The rear of a robotic mower needs a cover between its chassis shelf and the painted surround above.

Datum: x from the middle, y behind the rear axle, z up from the shelf, in mm.
- Shelf: flat, its rear edge at y 182 in the middle. Pilot holes for 3.5 mm screws at (±60, 168) and (±108, 125).
- Surround, fitted first: its lower edge is at z 58, on a curve through (0, 160), (64, 148), (93, 128), (115, 99). Screwdrivers must pass outside it.
- The sealed lid's flange reaches y 166 in the middle, up to z 8. Keep clear of it.
- Ahead of y 112 the wheel arches cover the gap from z 42 up. Below that it stays open behind the wheels.

The cover goes on from behind. It takes knocks against the dock and a hand's push, in sun, rain and hose water. 30,000 a year.

The cover sees sun all season and carries little, so it is moulded in ASA with a 2.5 mm wall.

It is a curved band, open above and below, running round the tail from y 112 on each side. At its foot it follows the shelf out to y 182. It leans in by 2.5 mm over the first 30 mm, then more steeply to the surround's curve, and ends at z 57.6, which leaves a 0.4 mm seam. The lean also lets the mould's core draw out downward.

The screws have to be reached past a surround that is already in place. Each one stands in an upright pocket, 9 mm wide at its floor and open to the outside, so the driver comes down behind the surround. The pocket's floor is 2.5 mm thick and lies on the shelf. Its walls also stiffen the band at the four screws.

The part in FreeCAD (millimetres):

```python
"""Tail shell. Here z counts from the ground, and the top of the shelf lies at SHELF_Z."""

import math
import FreeCAD as App
import Part
from FreeCAD import Vector

SIDES = (-1, 1)
WALL = 2.5
DRAFT = 1
HOLE = 3.9
TAIL_PLAN, TAIL_TOP_PLAN = [(0, 182), (45, 180), (82, 170), (106, 146), (124, 116), (136, 80)], [(0, 160), (32, 158), (64, 148), (93, 128), (115, 99), (127, 57)]
TAIL_Z, TAIL_FRONT, TAIL_SCREWS = (168, 195.6), 112, [(s * x, y) for s in SIDES for x, y in ((60, 168), (108, 125))]
SHELF_Z = 138


def tan(degrees):
    return math.tan(math.radians(degrees))


def oblong(width, length, radius, at=(0, 0), z=0.0):
    """A closed wire around a rectangle with round corners."""
    x, y = width / 2 - radius, length / 2 - radius
    arcs = []
    for k, (sx, sy) in enumerate(((1, 1), (-1, 1), (-1, -1), (1, -1))):
        centre = Vector(at[0] + sx * x, at[1] + sy * y, z)
        arcs.append(Part.makeCircle(radius, centre, Vector(0, 0, 1), 90 * k, 90 * (k + 1)))
    edges = []
    for arc, following in zip(arcs, [*arcs[1:], arcs[0]]):
        start, end = arc.valueAt(arc.LastParameter), following.valueAt(following.FirstParameter)
        edges += [arc, Part.LineSegment(start, end).toShape()]
    return Part.Wire(edges)


def curve(half, inset=0.0, z=0.0):
    """A smooth symmetric plan through the points of its +x half, moved inward by inset and shut by a straight line."""
    points = [*((-x, y) for x, y in reversed(half[1:])), *half]
    spline = Part.BSplineCurve()
    spline.interpolate(Points=[Vector(x, y, z) for x, y in points])
    line, length = spline.toShape(), spline.length()
    count = 48
    moved = []
    for k in range(count + 1):
        u = spline.parameterAtDistance(length * k / count, spline.FirstParameter)
        way = line.tangentAt(u)
        moved.append(line.valueAt(u) + Vector(way.y, -way.x, 0) * inset)
    edge = Part.BSplineCurve()
    edge.interpolate(Points=moved, Parameters=[float(k) for k in range(count + 1)])
    return Part.Wire([edge.toShape(), Part.LineSegment(moved[-1], moved[0]).toShape()])


def tail_body(wall=0.0, past=0.0):
    knee, top = TAIL_Z
    return Part.makeLoft([curve(TAIL_PLAN, wall, SHELF_Z - past), curve(TAIL_PLAN, 2.5 + wall, knee - wall * 0.4), curve(TAIL_TOP_PLAN, wall * 1.3 + past * 0.8, top + past)], True, True)


def tail_pocket(at, grow=0.0):
    """The open pocket that a screw stands in."""
    high = TAIL_Z[1] - SHELF_Z
    z0, z1 = SHELF_Z + WALL - 1.5 * grow, TAIL_Z[1] + 2
    upper = grow + high * tan(DRAFT)
    lower = upper - (z1 - z0) * tan(DRAFT)
    pocket = Part.makeLoft([oblong(30 + 2 * d, 9 + 2 * d, 4.4 + d, (10.5, 0), z) for d, z in ((lower, z0), (upper, z1))], True, True)
    angle = math.degrees(math.atan2(at[1] - 50, at[0]))
    pocket.Placement = App.Placement(Vector(at[0], at[1], 0), App.Rotation(Vector(0, 0, 1), angle))
    return pocket


def behind(y):
    return Part.makeBox(520, 260 - y, 300, Vector(-260, y, 0))


room = tail_body(WALL, 0.5).cut([tail_pocket(at, 2.2) for at in TAIL_SCREWS])
shell = tail_body().common(behind(TAIL_FRONT))
shell = shell.cut([room, *map(tail_pocket, TAIL_SCREWS)])
shell = shell.cut([Part.makeCylinder(HOLE / 2, 5, Vector(x, y, SHELF_Z - 1)) for x, y in TAIL_SCREWS])

result = shell
Part.show(result)
```
